Lower skin of the drone's starboard wing, from the lift arm's pod to the tip.

Datum: x outboard from the centre line, y aft, chord plane z = 0.

- Leading edge from (458, -138) to (1440, 66), trailing edge from (458, 105) to (1440, 212), straight lines. Section 15% thick with 2% camber.
- It meets the upper skin at the chord plane, the pod at x = 458 and the winglet at x = 1440.
- Aileron: needs a notch 592 long at the trailing edge, centred on its hinge at (1014, 125.5), swept 6.2°, starting 4.5 ahead of the hinge line.
- Servo cover: 56 × 50, centred on (1000, 84), turned by the same 6.2°.
- Foam and ribs back about a third of the skin: the foam has channels open to it, and along the outer half ends ahead of the spar.
- Load: 60 N m of wing bending at the inboard end, at 4 g.

Sun, rain, -10 to +40 °C. 40 a year.

The piece is nearly a metre long, shallow and open on one side, so it forms over a simple tool. I vacuum-form it from ASA, which stands sunlight, trim it on the router and paint it.

It is 1 mm thick. At 4 g the wing bends up and pulls this lower skin, so the bending can't buckle even so thin a sheet, and the stress is low even without the spar's help: with some 27 between the skins' effective planes and 240 of chord, 60,000 / (27 × 240 × 1) = 9 MPa in those planes, 13.5 from the neutral axis. The skin's deepest line is 18 from it and has 9 × 18 / 13.5 = 12 MPa, where ASA bears some 40.

Its edges stop 0.09 short of the chord plane, the pod and the winglet, which is this skin's share of each glue joint.

The aileron's notch has 3.2 radii in its corners, which a router bit can cut and which start no cracks. The opening for the servo cover is 56.8 × 50.8 with 4 mm corners, a gap of 0.4 all round. Both are trimmed after forming, so the tool stays plain.

The model, in build123d:

```python
"""Starboard outer skin. Here x runs to port, so the skin lies at negative x: the brief's x with its sign changed."""

import functools
import math
from build123d import *

SEAM = 0.09  # what each formed edge stands back from a butt joint, for the glue
ROOT_X, ROOT_LEAD, ROOT_TRAIL = 152, -202, 72
TIP_X, TIP_LEAD, TIP_TRAIL = 1440, 66, 212
THICK, CAMBER = 0.15, 0.02  # NACA 2515
SKIN = 1
EDGE = 0.9  # half the trailing edge's thickness
AILERON_X = 1014
AILERON_L = 588
AILERON_CHORD = 40
AILERON_Z = 2.6
AILERON_GAP = 2
NOTCH_Y = -4.5
SERVO_Y = -48
SERVO = (35, 30, 10)
SERVO_MID = 8
LID = (56, 50)
LID_X = -18
LID_T = 1.3
WING_SERVO_Z = -4.7
WING_SERVO_TILT = 3.5
ARM_X = 432
POD_BAND = 26


def spread(first, last, count):
    return [first + (last - first) * k / count for k in range(count + 1)]


def halve(low, high, too_far):
    """Where too_far turns true between low and high."""
    for _ in range(30):
        low, high = (low, (low + high) / 2) if too_far((low + high) / 2) else ((low + high) / 2, high)
    return low


def curve(points):
    return Edge.make_spline([Vector(p) for p in points], parameters=list(range(len(points))))


def closed(*runs):
    """A wire of curves through each run of points, with straight lines from one run to the next."""
    edges = [curve(run) for run in runs if len(run) > 1]
    edges += [Edge.make_line(a[-1], b[0]) for a, b in zip(runs, [*runs[1:], runs[0]]) if math.dist(a[-1], b[0]) > 1e-6]
    return Wire(edges)


def off_seam(run, side):
    return [(x, y, side * max(side * z, SEAM)) for x, y, z in run]


def foil(lead, trail, thick, camber=0, inset=0, edge=EDGE, land=0.15):
    """Upper and lower surface of a NACA four-digit section, from the nose back, as (y, z); an inset one ends where it is 2 x land thick."""
    chord = trail - lead

    def half(t):
        return 5 * thick * (0.2969 * t - 0.126 * t ** 2 - 0.3516 * t ** 4 + 0.2843 * t ** 6 - 0.1036 * t ** 8) + min(edge, thick / 3) * t ** 2

    def outer(t):
        return lead + chord * t ** 2, 4 * camber * chord * t ** 2 * (1 - t ** 2) + math.copysign(half(abs(t)), t)

    def point(t):
        (y, z), (y0, z0), (y1, z1) = outer(t), outer(t - 1e-5), outer(t + 1e-5)
        run = math.hypot(y1 - y0, z1 - z0)
        return (y + inset * (z1 - z0) / run, z - inset * (y1 - y0) / run) if t else (y + inset, 0)
    last = halve(0.6, math.sqrt(1 - inset / chord), lambda t: half(t) - inset < land) if inset else 1
    return [[point(side * last * k ** 1.3) for k in spread(0, 1, 16)] for side in (1, -1)]


def wing_edges(x):
    share = (x - ROOT_X) / (TIP_X - ROOT_X)
    return ROOT_LEAD + (TIP_LEAD - ROOT_LEAD) * share, ROOT_TRAIL + (TIP_TRAIL - ROOT_TRAIL) * share


def wing_foil(x, inset=0, land=0.15):
    lead, trail = wing_edges(x)
    return [[(x, y, z) for y, z in run] for run in foil(lead, trail, THICK * (trail - lead), CAMBER, inset, land=land)]


def wing_skin(inner_x, outer_x, side, inner=SKIN):
    sections = []
    for x in (inner_x + SEAM, outer_x - SEAM):
        out, within = off_seam(wing_foil(x)[side < 0], side), off_seam(wing_foil(x, inner, 0.4)[side < 0], side)
        sections.append(closed(out, [(*out[-1][:2], side * SEAM)], [(*within[-1][:2], side * SEAM)], within[::-1]))
    return Solid.make_loft(sections, ruled=True)


HINGE_SWEEP = math.degrees(math.atan2(TIP_TRAIL - ROOT_TRAIL, TIP_X - ROOT_X))
HINGE = Pos(AILERON_X, wing_edges(AILERON_X)[1] - AILERON_CHORD / math.cos(math.radians(HINGE_SWEEP)), AILERON_Z) * Rot(0, 0, HINGE_SWEEP)
WING_SERVO = Pos(0, SERVO_Y, WING_SERVO_Z) * Rot(WING_SERVO_TILT, 0, 0)


def at(place, x=0, y=0, z=0):
    return (place * Pos(x, y, z)).position


@functools.cache
def aileron_notch():
    with BuildSketch() as notch:
        with Locations(Pos(HINGE.position.X, HINGE.position.Y) * Rot(0, 0, HINGE_SWEEP) * Pos(0, NOTCH_Y)):
            RectangleRounded(AILERON_L + 2 * AILERON_GAP, 60, 3.2, align=(Align.CENTER, Align.MIN))
    return notch.sketch


@functools.cache
def lid_opening():
    middle = at(HINGE * WING_SERVO, LID_X, SERVO_MID, -SERVO[2] / 2 - LID_T / 2)
    with BuildSketch() as opening:
        with Locations(Pos(middle.X, middle.Y) * Rot(0, 0, HINGE_SWEEP)):
            RectangleRounded(LID[0] + 0.8, LID[1] + 0.8, 4)
    return opening.sketch


@functools.cache
def make_port_outer_skin():
    """The lower skin, outboard of the arm."""
    with BuildPart() as skin:
        add(wing_skin(ARM_X + POD_BAND, TIP_X, -1))
        for cut in (aileron_notch(), lid_opening()):
            extrude(cut, amount=40, dir=(0, 0, 1), both=True, mode=Mode.SUBTRACT)
    return skin.part


part = make_port_outer_skin()

with BuildPart() as mirrored:
    add(part)
    mirror(about=Plane.YZ, mode=Mode.REPLACE)

result = mirrored.part
```
